Design the closing piece at the cold end of a vortex tube. It holds the nozzle piece on its seat, passes the cold air on, and carries a muffler.

Datum: the housing's lower lip, a ring from 24 to 27.3 mm across; up is positive.
- Housing: M24 x 1 up to 9, undercut to 11, then a 22 mm bore.
- Nozzle piece: flange underside at 15; stem 14 mm across down to −9, outlet 10.5. Air pushes it down with about 100 N.
- An O-ring, 17.5 x 2.5, of 90 Shore A, lies in the corner of flange and bore. It must be squeezed 10 to 30%, and hold the nozzle piece up.
- Muffler: G 3/8 internal thread, 15 long, its top face at −31.6.
- Round the cap: a spigot with a 42 mm bore, ending at −16. Leave 650 mm² for outgoing air. The spanner works below it.

Cold air down to −16 °C; 1,500 a year.

A 45 degree cone on the nose does the holding. With the cap tight on the lip, cone, flange and bore enclose a triangle with 3.5 mm legs. Its largest circle is 2.05 mm, so the 2.5 mm cord is squeezed 18% and pushes up on the flange. At 90 Shore A, with a modulus of about 20 MPa, that push is roughly π x 20 x 2.5 x 20 x 1.25 x 0.18^1.5 = 300 N, against the air's 100 N. A common 70 Shore A ring, at 5.5 MPa, would give only about 80 N and must not be fitted. The lip fixes that squeeze, whatever the fitter's hand.

The cap is turned from 27 mm hexagon brass bar, which needs no milled flats. The hexagon starts at −19.6, clear of the spigot. Above it the 26.5 mm shank leaves (42² − 26.5²) x π/4 = 834 mm² for air.

A 14.5 mm bore clears the stem and runs on as an 11 mm outlet, slightly wider than the stem's. The G 3/8 end is 13 mm long, with a relief 3 mm long at its root so that the muffler seats on the shoulder.

CAD program (build123d, mm):

```python
"""Cold cap."""

from math import radians, tan
from build123d import *

GASKET_T = 1.6
EDGE = 0.3
SLIP = 0.2
DRILL_POINT = tan(radians(31)) / 2  # the length of a 118 degree point, in diameters
PLENUM_D, PLENUM_TOP = 22, 27  # its top is the generator's seat
CAP_THREAD = 24
CAP_THREAD_L = 9
UNDERCUT_W = 2
FLANGE_T = 2
NECK_L = 5
HEAD_L = 5
STEM_D = 14
STEM_L = 24
GENERATOR_H = FLANGE_T + NECK_L + HEAD_L
GENERATOR_Z = PLENUM_TOP - GENERATOR_H
COLD_DROP = 116
MUFFLER_L = 86
OUTLET_D = 16.66
OUTLET_L, OUTLET_NECK, OUTLET_NECK_L, OUTLET_LEAD = 13, 14.6, 3, 1
MUFFLER_Z = -GASKET_T - COLD_DROP
COLD_AF, COLD_HEX_H, COLD_SHANK, COLD_BORE, COLD_NECK = 27, 12, 26.5, 11, 22.4
COLD_THREAD_TOP, NOSE_TOP, NOSE_CONE = CAP_THREAD_L - 0.5, GENERATOR_Z - 0.3, 3.1
STEM_BORE, STEM_DEPTH = STEM_D + 0.5, STEM_L + 1
COLD_FOOT = MUFFLER_Z + MUFFLER_L
UPWARD = (Align.CENTER, Align.CENTER, Align.MIN)


def boss(d, bottom, top, mode=Mode.ADD):
    with Locations((0, 0, bottom)):
        Cylinder(d / 2, top - bottom, align=UPWARD, mode=mode)


def bore(d, bottom, top):
    boss(d, bottom, top, Mode.SUBTRACT)


def hexagon(af, bottom, top):
    """A length of hexagon bar with its corners chamfered at both ends."""
    with BuildPart() as piece:
        boss(af * 1.2, bottom, top)
        chamfer(piece.edges().filter_by(GeomType.CIRCLE), af * 0.1 + EDGE)
        with BuildSketch(Plane.XY.offset(bottom)):
            RegularPolygon(af / 2, 6, major_radius=False)
        extrude(amount=top - bottom, mode=Mode.INTERSECT)
    return piece.part


def rims(piece, *circles):
    """The round edges at the given (diameter, height) pairs."""
    return [edge for edge in piece.edges().filter_by(GeomType.CIRCLE) for d, z in circles
            if abs(edge.radius - d / 2) < 0.001 and (edge.arc_center - Vector(0, 0, z)).length < 0.001]


def blind_hole(d, depth):
    Cylinder(d / 2, 2 * depth, mode=Mode.SUBTRACT)
    with Locations((0, 0, -depth)):
        Cone(0, d / 2, d * DRILL_POINT, align=(Align.CENTER, Align.CENTER, Align.MAX), mode=Mode.SUBTRACT)


with BuildPart() as cap:
    add(hexagon(COLD_AF, COLD_FOOT, COLD_FOOT + COLD_HEX_H))
    boss(COLD_SHANK, COLD_FOOT + COLD_HEX_H - 1, 0)
    boss(COLD_NECK, 0, UNDERCUT_W)
    boss(CAP_THREAD, UNDERCUT_W, COLD_THREAD_TOP)
    boss(PLENUM_D - SLIP, 0, NOSE_TOP)
    boss(OUTLET_NECK, COLD_FOOT - OUTLET_NECK_L, COLD_FOOT)
    boss(OUTLET_D, COLD_FOOT - OUTLET_L, COLD_FOOT - OUTLET_NECK_L)
    chamfer(rims(cap, (PLENUM_D - SLIP, NOSE_TOP)), NOSE_CONE)
    chamfer(rims(cap, (CAP_THREAD, COLD_THREAD_TOP), (OUTLET_D, COLD_FOOT - OUTLET_L)), OUTLET_LEAD)
    bore(COLD_BORE, COLD_FOOT - OUTLET_L, NOSE_TOP)
    with Locations((0, 0, NOSE_TOP)):
        blind_hole(STEM_BORE, STEM_DEPTH)

result = cap.part
```
